This bracket hangs the right side of a 3.2 kg splice box on a 19-inch rack post; a mirrored one holds the left. Take the box's side face, the post's front face and the box's underside as datum. The post's two M6 holes lie 14.55 mm out, 31.75 apart, about a height of 21.8. The box's side has M4 threads 23 mm behind its front at 28.5 up, and 80 behind at 16 up, and the box must be adjustable from 10 mm ahead of the post's face to 30 mm behind it. Only 7 mm is free between box and post, screw heads of 3.1 mm included, and the rack unit is 44.45 mm high. Half the weight, 16 N, acts up to 147 mm behind the post's face. Indoor use, 4,000 of each hand a year.

The weight tries to tip the box backward, so the lower rack screw pulls with 16 x 147 / 31.75 = 74 N. That bends the ear at its fold, about 13 mm away. Spread over the lower half of the 43.6 mm height, 1.5 mm sheet sees about 118 MPa, under the 140 MPa yield of DC01; 1.0 mm would see about 265.

I laser-cut the blank, fold it once and powder-coat it. A die would not pay at this number, and one flat serves both hands, folded opposite ways.

The leg is 127 mm long, with a 4.5 mm slot for each M4 screw. The slots let the box's front stand from 12.5 mm ahead of the post's face to 30.5 behind it before a screw meets an end. With a 1.5 mm leg and 3.1 mm heads, 2.4 mm stays free to the post. Behind 31 mm the leg drops to 35.5 high. The rack slots are 10 x 7 mm, which gives the M6 screws some sideways play.

The part in OpenSCAD (millimetres):

```openscad
/* Right bracket. Its origin lies on the housing's side, in the plane of the ear's front face, 1.5 mm ahead of the post's front face. */

$fn = 96;

CORNER_R = 2;
RACK_W = 482.6;
RACK_H = 43.6;
RACK_PITCH = [465.1, 31.75];
RACK_SLOT = [10, 7];
BRACKET_T = 1.5;
BRACKET_R = 1.5;
LEG_L = 127;
LEG_H = 35.5;
LEG_STEP = 31;
LEG_SLOT_W = 4.5;
LEG_SLOTS = [[11, 55], [69, 121]];
LEG_SCREWS = [[23, 28.5], [80, 16]];  // y, z
BOX_W = 436;

t = BRACKET_T;
ear = (RACK_W - BOX_W) / 2;
eps = 0.01;

module slot2d(length, d) {
    hull()
        for (s = [-1, 1])
            translate([s * (length - d) / 2, 0])
                circle(d = d);
}

// a large square with rounded corners, its near corner at [inset, inset]
module bend_side(inset, r) {
    translate([inset, inset])
        offset(r = r) offset(delta = -r)
            square(2 * LEG_L);
}

// the bend, inside and outside; both arms run on past their ends
module bent_sheet() {
    translate([0, 0, -eps])
        linear_extrude(RACK_H + 2 * eps)
            difference() {
                bend_side(0, BRACKET_R + t);
                bend_side(t, BRACKET_R);
            }
}

// corners of the leg and its step; the front end runs on past the ear
module side_profile() {
    front = -CORNER_R - 1;
    offset(r = CORNER_R) offset(delta = -CORNER_R)
        offset(r = -CORNER_R) offset(delta = CORNER_R)
            polygon([
                [front, 0],
                [LEG_L, 0],
                [LEG_L, LEG_H],
                [LEG_STEP, LEG_H],
                [LEG_STEP, RACK_H],
                [front, RACK_H]
            ]);
}

// what the rounding takes off the ear's corners
module ear_corners() {
    translate([ear - CORNER_R, RACK_H / 2])
        for (m = [0, 1])
            mirror([0, m])
                translate([0, RACK_H / 2 - CORNER_R])
                    difference() {
                        square(CORNER_R + eps);
                        circle(CORNER_R);
                    }
}

module rack_slots() {
    for (s = [-1, 1])
        translate([(RACK_PITCH[0] - BOX_W) / 2, RACK_H / 2 + s * RACK_PITCH[1] / 2])
            slot2d(RACK_SLOT[0], RACK_SLOT[1]);
}

module leg_slots() {
    for (i = [0 : len(LEG_SLOTS) - 1]) {
        front = LEG_SLOTS[i][0];
        back = LEG_SLOTS[i][1];
        translate([(front + back) / 2, LEG_SCREWS[i][1]])
            slot2d(back - front + LEG_SLOT_W, LEG_SLOT_W);
    }
}

difference() {
    intersection() {
        bent_sheet();
        translate([-eps, 0, 0])
            rotate([90, 0, 90])
                linear_extrude(ear + eps)
                    side_profile();
    }

    translate([0, t + eps, 0])
        rotate([90, 0, 0])
            linear_extrude(t + 2 * eps) {
                ear_corners();
                rack_slots();
            }

    translate([-eps, 0, 0])
        rotate([90, 0, 90])
            linear_extrude(t + 2 * eps)
                leg_slots();
}
```
